The plate hangs a knee drive under the thigh of a walking robot. Datum: the knee axis and the drive's mounting face; x forward, y up the thigh.

The drive, 100 mm in diameter, has nine M4 threads on a 92 mm circle, one straight forward, and a 63.7 mm pilot. The shin's fork turns on the other side, 9.65 mm from the mounting face. Its 50 mm boss reaches through to the drive's output.

The thigh bracket's underside is at y = 52. It has a slot 8 mm wide and 42 mm long over its half-round ends, with its roof at y = 63; one side of the slot is flush with the mounting face. Three M5 bolts cross it at y = 58, x = −11.5, 0 and 11.5. They come from the drive's side and need threads in the plate.

Peak knee torque is 22 N m, and a footfall pushes up with 200 N in the shin's centre plane, 24 mm from the mounting face on the fork's side. Sixty a year.

The gap to the fork decides the thickness. Button-head screws stand 2.2 mm high, so a 6 mm plate leaves 9.65 − 8.2 = 1.45 mm. It also gives the M5 bolts 6 mm of thread, so no nuts are needed in the slot.

I cut it from flat 6061 by laser, then drill and tap the screw holes in a jig.

A disc of 51 mm radius covers the drive's face and stays 1 mm below the bracket. Its 64 mm bore fits the pilot and clears the fork's boss. Six of the nine threads are used.

A lug 34 mm wide rises into the slot. Its top, at y = 63, bears on the slot's roof, so the footfall does not shear the bolts. If the lug takes the whole 22 N m, its section through the three bolt holes sees 22,000 / 678 = 32 MPa. The outer bolts, 23 mm apart, carry about 960 N each.

The footfall's line lies 21 mm from the plate's middle, so it also bends the lug across its thickness, with 200 × 21 = 4,200 N mm. If the lug takes that alone too, the same section, 19 mm wide between the holes, sees 4,200 / (19 × 6² / 6) = 37 MPa more. That makes 69 MPa, against a yield of about 240 MPa for 6061-T6. The lug pivots on its top edge, 5 mm above the bolts, and pulls them with 4,200 / 5 = 840 N, or 280 N each, which 6 mm of M5 thread holds easily.

CAD program (CadQuery, mm):

```python
"""Knee plate. x points forward, y up the thigh."""

import math
import cadquery as cq

CLEAR = {2.5: 2.7, 3: 3.4, 4: 4.5, 5: 5.5, 6: 6.6}


def polar(r, angle):
    return (r * math.cos(math.radians(angle)), r * math.sin(math.radians(angle)))


def bolt_circle(d, angles):
    return [polar(d / 2, a) for a in angles]


DRIVE_D = 100
PILOT_D = 64
MOUNT_PCD = 92
MOUNT_ANGLES = range(0, 360, 40)
MOUNT_USED = bolt_circle(MOUNT_PCD, [a for a in MOUNT_ANGLES if a % 120])
KNEE_T = 6
LUG_W = 34
LUG_TOP = 63
LUG_BOLTS = (-11.5, 0, 11.5)
LUG_BOLT_Z = 58
LUG_HOLES = [(y, LUG_BOLT_Z) for y in LUG_BOLTS]

lug = cq.Workplane("XY").center(0, LUG_TOP / 2).rect(LUG_W, LUG_TOP).extrude(KNEE_T)

result = (
    cq.Workplane("XY")
    .circle(DRIVE_D / 2 + 1)
    .extrude(KNEE_T)
    .union(lug)
    .edges("|Z")
    .filter(lambda e: e.Center().y > DRIVE_D / 4)
    .fillet(2)
    .faces(">Z")
    .workplane(origin=(0, 0, 0))
    .hole(PILOT_D)
    .pushPoints(MOUNT_USED)
    .hole(CLEAR[4])
    .pushPoints(LUG_HOLES)
    .hole(5)
)
```
